A laser cutter's gantry needs a beam along which the cutting head travels 200 mm, for contours true within 0.1 mm. From the middle of its front face, two guide rails 15 mm wide and 360 mm long lie 49 mm above and below; midway runs a ball screw, 7 mm behind the rails' bed, in 60 mm wide supports with feet 25 mm behind its axis; its 60 mm square motor, 80 mm long with plugs at the rear, extends left from 180 mm, on a 62 mm square bracket; two saddles, of which only the left one is driven fore and aft, carry the beam 68 mm below the middle, from ±155 mm outward, with upright 6 mm pins at ±231 mm, 39 mm behind the front face, and M8 threads at ±215 and ±248 mm, 22 mm behind it. On top go two limit sensors (M3 at -129.3 and 99.3 mm, 4 mm behind the front face), the end of a drag chain (M4 at -31 mm, 19.5 and 39.5 mm behind) and the carrier of the Y axis's chain (M4 at -188 mm, 13 and 37 mm behind). About 11 kg rides in front and is accelerated at 4.9 m/s² in both horizontal directions, walls at ±270 mm must also clear a 3 mm plate on each end, and 300 beams are needed a year.

Light, stiff and with room for a drive inside: that points to an aluminium channel, 136 x 50 mm and 522 mm long. Extruding it saves milling 3 kg of chips from each beam (66 x 32 x 522 mm). Rail beds, screw bed and underside are then milled.

The rails lie on its lips, the screw between them. In the fore-and-aft direction, its weaker one, only the left saddle holds it: 55 N at the right end of the travel, 331 mm from the left pin, bends it by about 0.01 mm (55 x 331³ / (3 x 69 000 x 990 000)), a tenth of what the contours allow.

The motor's bracket reaches 38 mm deep, so the left end is pocketed to 39 mm, with a window behind for the plugs. The upper rail has a 1.5 mm shoulder under it, onto which the load's weight presses it.

A round hole fits the left pin, a slot along the beam the right one. The right screw holes allow 1 mm of float, so the saddles keep the spacing of their rails.

The part in CadQuery (millimetres):

```python
"""Cross beam. An extruded channel: the rails lie on its lips, screw and motor between them."""

import math
import cadquery as cq

PITCH = {3: 0.5, 4: 0.7, 5: 0.8, 6: 1, 8: 1.25, 10: 1.5}
CLEARANCE = {3: 3.4, 4: 4.5, 4.2: 4.5, 5: 5.5, 6: 6.6, 8: 9}
COUNTERBORE = {3: 6.5, 4: 8, 5: 9.5, 6: 11, 8: 14.5}
WALL = 2
PLATE = 3
SHOULDER_W, SHOULDER_H = 5, 1.5  # one rail of each axis lies against a shoulder
X_TRAVEL = 200
RAIL_W, RAIL_H, RAIL_PITCH, RAIL_SINK = 15, 15, 60, 5.3  # profile rail 15
X_RAIL = 360
X_RAIL_Z = 49
THREAD_OVER = 65
FREE_AT = 4
NUT_START = 18
NUT_OFFSET = 33
MOTOR_FACE = -95
BRACKET_T = 15
BRACKET_FOOT = (8, 40)
DOWEL_D = 6
DOWEL_L = 16
DOWEL_PRESS = 0.02  # the round hole is this much wider than its pin, the slot twice as much
BEAM_FLOAT, DOWEL_SLOT, BEAM_WASHER = 1, 9, (16, 8.4, 1.6)  # the right saddle may stand this far off its place along the beam, either way
BEAM_HALF, BEAM_DEEP, BEAM_TOP, CHANNEL_HALF, CHANNEL_DEEP, MOTOR_SINK = 261, 50, 68, 33, 32, 7
PLUG_WINDOW_X, PLUG_WINDOW_Z, POCKET_R = (-252, -208), 20, 6
CHAIN_OUT = (19, 41)
LINK = 26
CHAIN_FOOT = 18
FLAG_HALF = 12
LIMIT_SIZE = 8
LIMIT_SPOT = 15
LIMIT_OVER = 2.3  # a limit trips this far past the travel, half way to the buffer
X_DRIVE = -X_TRAVEL / 2 + NUT_OFFSET - NUT_START - 0 if False else -X_TRAVEL / 2 + NUT_OFFSET - NUT_START


def tap(points, d, length, grip):
    """Blind tapped holes, with run-out and the core hole beyond; the points lie on a workplane that faces out."""
    pitch = PITCH[d]
    depth = math.ceil(length + 1.5 * pitch) - grip
    thread = points.circle(d / 2).extrude(-depth)
    core = points.circle((d - pitch) / 2).extrude(-(depth + 2 * pitch))
    return thread.union(core)


beam = cq.Workplane("XY").box(2 * BEAM_HALF, BEAM_DEEP, 2 * BEAM_TOP, centered=(True, False, True))

# The datum edge of a rail bed
shoulder = cq.Workplane("XY", origin=(0, -SHOULDER_H, X_RAIL_Z - (RAIL_W + SHOULDER_W) / 2)).box(
    2 * BEAM_HALF, SHOULDER_H, SHOULDER_W, centered=(True, False, True)
)
channel = cq.Workplane("XY").box(2 * BEAM_HALF, CHANNEL_DEEP, 2 * CHANNEL_HALF, centered=(True, False, True))
beam = beam.union(shoulder).cut(channel)

# the motor lies in here
pocket_start, pocket_end = -BEAM_HALF - 10, X_DRIVE + MOTOR_FACE + BRACKET_T + 4
motor_pocket = (
    cq.Workplane("XZ")
    .center((pocket_start + pocket_end) / 2, 0)
    .rect(pocket_end - pocket_start, 2 * CHANNEL_HALF)
    .extrude(-(CHANNEL_DEEP + MOTOR_SINK))
    .edges("|Y")
    .fillet(POCKET_R)
)
# its plugs
plug_window = (
    cq.Workplane("XZ")
    .center(sum(PLUG_WINDOW_X) / 2, 0)
    .rect(PLUG_WINDOW_X[1] - PLUG_WINDOW_X[0], 2 * PLUG_WINDOW_Z)
    .extrude(-BEAM_DEEP)
    .edges("|Y")
    .fillet(POCKET_R)
)
beam = beam.cut(motor_pocket).cut(plug_window)

# Beam screws: close holes on the left, washers and float on the right
for side, hole_d, head_d, grip in (
    (-1, CLEARANCE[8], COUNTERBORE[8], 19),
    (1, 8 + 2 * BEAM_FLOAT, BEAM_WASHER[0] + 2 * BEAM_FLOAT, 19 - BEAM_WASHER[2]),
):
    at = [(side * 215, 22), (side * 248, 22)]
    shanks = cq.Workplane("XY", origin=(0, 0, -BEAM_TOP)).pushPoints(at).circle(hole_d / 2).extrude(BEAM_TOP)
    heads = cq.Workplane("XY", origin=(0, 0, grip - BEAM_TOP)).pushPoints(at).circle(head_d / 2).extrude(2 * BEAM_TOP)
    beam = beam.cut(shanks).cut(heads)

# the beam is swung square about this pin, and then tightened from above
dowel_hole = (
    cq.Workplane("XY", origin=(-231, 39, -BEAM_TOP))
    .circle((DOWEL_D + DOWEL_PRESS) / 2)
    .extrude(DOWEL_L / 2 + 1)
)
dowel_slot = (
    cq.Workplane("XY", origin=(231, 39, -BEAM_TOP))
    .slot2D(DOWEL_SLOT, DOWEL_D + 2 * DOWEL_PRESS)
    .extrude(DOWEL_L / 2 + 1)
)
beam = beam.cut(dowel_hole).cut(dowel_slot)

# What holds a screw drive down: fixed support, free support and motor bracket
floor = cq.Workplane("XZ", origin=(0, CHANNEL_DEEP, 0))
support_at = [(X_DRIVE + x, z) for x in (-21, -8, X_TRAVEL + THREAD_OVER + FREE_AT) for z in (-23, 23)]
bracket_at = [(X_DRIVE + x, z) for x in (-70, -50) for z in (-24, 24)]
beam = beam.cut(tap(floor.pushPoints(support_at), 6, 40, 32.5))
beam = beam.cut(tap(floor.pushPoints(bracket_at), 5, 16, BRACKET_FOOT[0]))

# Rails
rail_at = cq.Workplane("XZ").rarray(RAIL_PITCH, 2 * X_RAIL_Z, round(X_RAIL / RAIL_PITCH), 2)
beam = beam.cut(tap(rail_at, 4, 16, RAIL_H - RAIL_SINK))

# Limits, chain and Y carrier, on top
top = cq.Workplane("XY", origin=(0, 0, BEAM_TOP))
limit_half = X_TRAVEL / 2 + FLAG_HALF + LIMIT_OVER
limit_at = [(-LIMIT_SPOT - limit_half, 4), (-LIMIT_SPOT + limit_half, 4)]
chain_y = BEAM_DEEP - CHAIN_OUT[1] / 2
chain_at = [(-LINK / 2 - CHAIN_FOOT, chain_y - 10), (-LINK / 2 - CHAIN_FOOT, chain_y + 10)]
carrier_at = [(-188, BEAM_DEEP / 2 - 12), (-188, BEAM_DEEP / 2 + 12)]
beam = beam.cut(tap(top.pushPoints(limit_at), 3, 12, LIMIT_SIZE - 3))
beam = beam.cut(tap(top.pushPoints(chain_at), 4, 8, 2.5))
beam = beam.cut(tap(top.pushPoints(carrier_at), 4, 10, WALL))

# End plates
left_end = cq.Workplane("ZY", origin=(-BEAM_HALF, 0, 0)).pushPoints([(-50, BEAM_DEEP - 8), (50, BEAM_DEEP - 8)])
right_end = cq.Workplane("YZ", origin=(BEAM_HALF, 0, 0)).pushPoints([(BEAM_DEEP - 8, -50), (BEAM_DEEP - 8, 50)])
for end in (left_end, right_end):
    beam = beam.cut(tap(end, 3, 10, PLATE))

result = beam
```
